A tap changer's moving contact is a pair of sprung copper fingers. This part holds the pair and passes its current to a braid or cable. Radii are from the shaft's axis, heights from the fixed contacts' mid-plane.

- Fixed contacts: 10 mm thick, inner edge at radius 154 mm.
- Fingers: 14 mm wide, one above and one below, with heels bearing from radius 128 to 137 mm. A 4 mm pin at 134 mm and a 6 mm screw at 146 mm guide them. The screw's spring squeezes them with about 95 N. Between contacts they must not snap shut.
- Carrier: its face lies 5 mm below the mid-plane. An M6 screw at radius 101 mm and an M8 bolt at 116 mm come up through it. The bolt runs on upward as the stud for its lug.
- An upright wall 14 mm thick stands midway between two such parts, which are 18° apart.
- 350 A; 5 kA for 3 s; oil at 100 °C.
- 1,800 a year.

Flat bar already has the right section, so the block is sawn from 14 × 10 mm copper, drilled in a jig and silver-plated.

The 10 mm thickness matches the fixed contacts, so the fingers lie parallel when they grip. The 14 mm width matches the fingers and still clears the carrier's wall by 0.8 mm. The section is 140 mm², and 350 / 140 = 2.5 A/mm² between heels and lug.

Four holes lie in a row. Those for the M6 screw and the M8 bolt are tapped, so both pull the block onto the carrier without nuts. The lug then sits directly on the copper. The heel pin is a press fit, and the 6.1 mm hole lets the squeeze screw pass freely. That last hole lies beyond the heels, where no load current flows.

The block ends at radius 152 mm. That is 6 mm past the spring's axis, so fingers that leave a contact land on its end and stay open, and it passes the fixed contacts with 1.8 mm to spare.

The part in OpenSCAD (millimetres):

```openscad
// Finger block.

$fn = 96;

PRESS = 0.02;
CONTACT_T = 10;
FINGER_W = 14;
HEEL_R = 134;
SQUEEZE_R = 146;
TANG_R = 152;
HEEL_PIN = [4, 24];
SQUEEZE_HOLE = 6.1;
BLOCK_SCREW_R = 101;
BLOCK_STUD_R = 116;
eps = 0.01;

module hole(r, diameter) {
    translate([r, 0, -CONTACT_T / 2 - eps])
        cylinder(d = diameter, h = CONTACT_T + 2 * eps);
}

difference() {
    translate([BLOCK_SCREW_R - 7, -FINGER_W / 2, -CONTACT_T / 2])
        cube([TANG_R - BLOCK_SCREW_R + 7, FINGER_W, CONTACT_T]);

    hole(BLOCK_SCREW_R, 6);
    hole(BLOCK_STUD_R, 8);
    hole(HEEL_R, HEEL_PIN[0] - PRESS);
    hole(SQUEEZE_R, SQUEEZE_HOLE);
}
```
